- Forms the upper surface of a drone's port outer wing and must stay smooth when parked in sun: 80 °C on the surface, bonded at 20 °C.
- Datum: leading edge at the root. Root section 330 mm chord, 55 thick; tip section 1,020 mm out, 240 chord, 39 thick, its leading edge 150 further aft.
- Underneath: a rigid foam core (about 70 MPa), pocketed up to 28 mm wide but closed on top by at least 2 mm. Carbon spars stop the wing from growing along its span.
- Meets the lower skin at nose and trailing edge, the centre wing at the root and the wing tip outboard. The outer wing droops 1.35° from the centre wing, whose skin ends 0.15 mm short of the joint.
- Aileron: 460 mm long, 55 chord, centred 735 out, hinge line swept 3.4°.
- 40 a year; no composite lay-up.

Sun decides this skin. I choose ASA for outdoor use, vacuum-formed 0.8 mm thick over a one-sided tool and trimmed on a router. It wants to grow 60 K × 90 × 10⁻⁶ = 0.54 %, and the spars hold most of that back. Alone over a 28 mm pocket it would buckle at 0.31 %. Bonded all over to 2 mm of foam, the strip holds to about 1.3 %, so the wall can stay thin.

The surface is ruled straight from root to tip, which keeps the tool simple. Both ends stop 0.15 mm short of the outer wing's end planes. That leaves 0.15 mm to the wing tip; at the root the droop opens the gap to the centre skin from 0.3 mm at the trailing edge to 1.6 mm at the crest.

The aileron cut-out leaves 2 mm at each end of the surface and runs 1.8 mm ahead of the hinge line. Its corners have the router's 3.5 mm radius.

The part in CadQuery (millimetres):

```python
"""Left upper skin. x runs outboard from the root, y aft from the leading edge there; z = 0 is the wing's flat underside, 16 mm below that edge."""

import math
import cadquery as cq

BOND = 0.1
ROOT_CHORD = 330
ROOT_THICK = 55
PANEL_LENGTH = 1020
TIP_CHORD = 240
TIP_THICK = 39
SWEEP = 150
WEDGE, WEDGE_HIGH, EDGE_THICK = 68, 23, 1.8
SKIN, BUTT = 0.8, 0.15  # wall, and what a skin stops short of the outer wing's end planes
FLAP_CHORD = 55
HINGE_GAP = 1.8
AILERON_X = 735
AILERON_LENGTH = 460
END_GAP = 2
ROUTED = 3.5


def cos(degrees):
    return math.cos(math.radians(degrees))


def tan(degrees):
    return math.tan(math.radians(degrees))


PANEL_SKIN_X = (BUTT, PANEL_LENGTH - BUTT)
HINGE_SWEEP = math.degrees(math.atan2(SWEEP + TIP_CHORD - ROOT_CHORD, PANEL_LENGTH))
AILERON_Y = ROOT_CHORD + AILERON_X * tan(HINGE_SWEEP) - FLAP_CHORD / cos(HINGE_SWEEP)
WEDGE_SLOPE = math.degrees(math.atan2(WEDGE_HIGH - EDGE_THICK, WEDGE * cos(HINGE_SWEEP)))
ON_AILERON = cq.Location((AILERON_X, AILERON_Y, 0), (0, 0, 1), HINGE_SWEEP)


def upper_line(chord, thick):
    """Control points of the upper surface from the nose aft: two cubic curves, then one straight."""
    nose, crest, start = 0.29 * thick, 0.3 * chord, chord - WEDGE
    run = start - crest
    return [
        (0, nose),
        (0, nose + 0.45 * (thick - nose)),
        (0.4 * crest, thick),
        (crest, thick),
        (crest + 0.35 * run, thick),
        (start - 0.3 * run, WEDGE_HIGH + 0.3 * run * (WEDGE_HIGH - EDGE_THICK) / WEDGE),
        (start, WEDGE_HIGH),
        (chord, EDGE_THICK),
    ]


def inward(line, depth):
    """The control points moved square to the surface, toward the inside of the section."""
    normals = [cq.Vector(b[1] - a[1], a[0] - b[0]).normalized() for a, b in zip(line, line[1:])]
    moves = [(p + q) / (1 + p.dot(q)) for p, q in zip([normals[0], *normals], [*normals, normals[-1]])]
    return [(y + depth * m.x, z + depth * m.y) for (y, z), m in zip(line, moves)]


def skin_face(line, x, leading_edge):
    """The edges of a surface at x along the span, less the glue line at its nose."""
    points = [cq.Vector(x, leading_edge + y, z) for y, z in line]
    nose = cq.Edge.makeBezier(points[0:4])
    return [
        nose.trim(nose.paramAt(BOND / nose.Length()), 1),
        cq.Edge.makeBezier(points[3:7]),
        cq.Edge.makeLine(points[6], points[7]),
    ]


def panel_at(x):
    """Leading edge, chord and thickness of the outer panel."""
    f = x / PANEL_LENGTH
    return SWEEP * f, ROOT_CHORD + (TIP_CHORD - ROOT_CHORD) * f, ROOT_THICK + (TIP_THICK - ROOT_THICK) * f


def skin_section(x):
    leading_edge, chord, thick = panel_at(x)
    line = upper_line(chord, thick)
    outer = skin_face(line, x, leading_edge)
    inner = skin_face(inward(line, SKIN), x, leading_edge)
    return cq.Wire.assembleEdges([
        *outer,
        cq.Edge.makeLine(outer[-1].endPoint(), inner[-1].endPoint()),
        *inner,
        cq.Edge.makeLine(inner[0].startPoint(), outer[0].startPoint()),
    ])


def make_left_upper_skin():
    """The upper skin, cut away for the aileron."""
    skin = cq.Workplane(obj=cq.Solid.makeLoft([skin_section(x) for x in PANEL_SKIN_X], True))
    half = AILERON_LENGTH / 2 + END_GAP
    opening = (
        cq.Workplane("XY")
        .box(2 * half, 2 * (FLAP_CHORD + HINGE_GAP) / cos(WEDGE_SLOPE), 10)
        .edges("|Z")
        .fillet(ROUTED)
    )
    on_wedge = ON_AILERON * cq.Location((0, FLAP_CHORD, EDGE_THICK), (1, 0, 0), -WEDGE_SLOPE)
    return skin.cut(cq.Workplane(obj=opening.val().moved(on_wedge)))


result = make_left_upper_skin()
```
